When the lid of a ground robot is off, hands and dropped tools can reach the small chain wheel of a drive; cover it from above and from the side. Take the wheel's axis and the outer face of the upright rail behind it as datums. The chain runs between 19 and 36 mm out from the rail and wraps the wheel at a radius of 32 mm. Its upper run rises at 14° toward the axle, so that its top edge is 47 mm above the axis at 53 mm along. The rail has two 5.5 mm holes, 36 mm apart and 64 mm above the axis, centred 3 mm toward the axle. Screws can be driven only from the rail's other side. The deck lies 82 mm above the axis. 480 a year.

The guard carries no load, so 1 mm DC01 does, laser cut and bent twice.

A 20 mm leg stands against the rail. From its lower edge a roof runs outward, 54 mm above the wheel's axis, and clears the rising chain by 7 mm at the worst end. A curtain then drops 86 mm in front of the chain, its inner face 45 mm from the rail, which leaves 9 mm beside the chain's pins. It ends 32 mm below the axis, level with the underside of the chain on the wheel.

The guard is 100 mm long, from 47 mm behind the axis to 53 in front, so it covers the whole wrap and the place where the chain runs onto the wheel.

The screws come from behind the rail and nobody can hold a nut in the chain's bay. The leg therefore has two 6.4 mm holes for pressed-in M5 clinch nuts.

The part in OpenSCAD (millimetres):

```openscad
// Chain guard. The origin lies on the rail's outer face, midway between the two screw holes: 64 mm above the wheel's axis and 3 mm toward the axle.
// x runs along the rail, y points up and z out from the rail.

$fn = 96;

CLINCH_HOLE = 6.4;  // hole of the M5 clinch nuts
GUARD_L = 100;
GUARD_T = 1;
GUARD_SCREWS = 36;
GUARD_LEG = 20;
GUARD_W = 45;
GUARD_DROP = 86;
eps = 0.01;

roof = -GUARD_LEG / 2;

// Points of an arc about c, from angle a to angle b.
function arc(c, r, a, b, n = $fn / 4) =
    [for (i = [0:n]) let (w = a + (b - a) * i / n) c + r * [cos(w), sin(w)]];

// Section of bent sheet, y to the right and z up; r is the inside radius.
module section(t, r) {
    upper = [roof - r, GUARD_W - r];
    lower = [roof + t + r, t + r];
    polygon(concat(
        [[roof - GUARD_DROP, GUARD_W]],
        arc(upper, r, 90, 0),
        arc(lower, r + t, 180, 270),
        [[-roof, 0], [-roof, t]],
        arc(lower, r, 270, 180),
        arc(upper, r + t, 0, 90),
        [[roof - GUARD_DROP, GUARD_W + t]]
    ));
}

difference() {
    rotate([90, 0, 90])
        linear_extrude(height = GUARD_L, center = true)
            section(GUARD_T, GUARD_T);
    for (x = [-1, 1] * GUARD_SCREWS / 2)
        translate([x, 0, -eps])
            cylinder(d = CLINCH_HOLE, h = GUARD_T + 2 * eps);
}
```
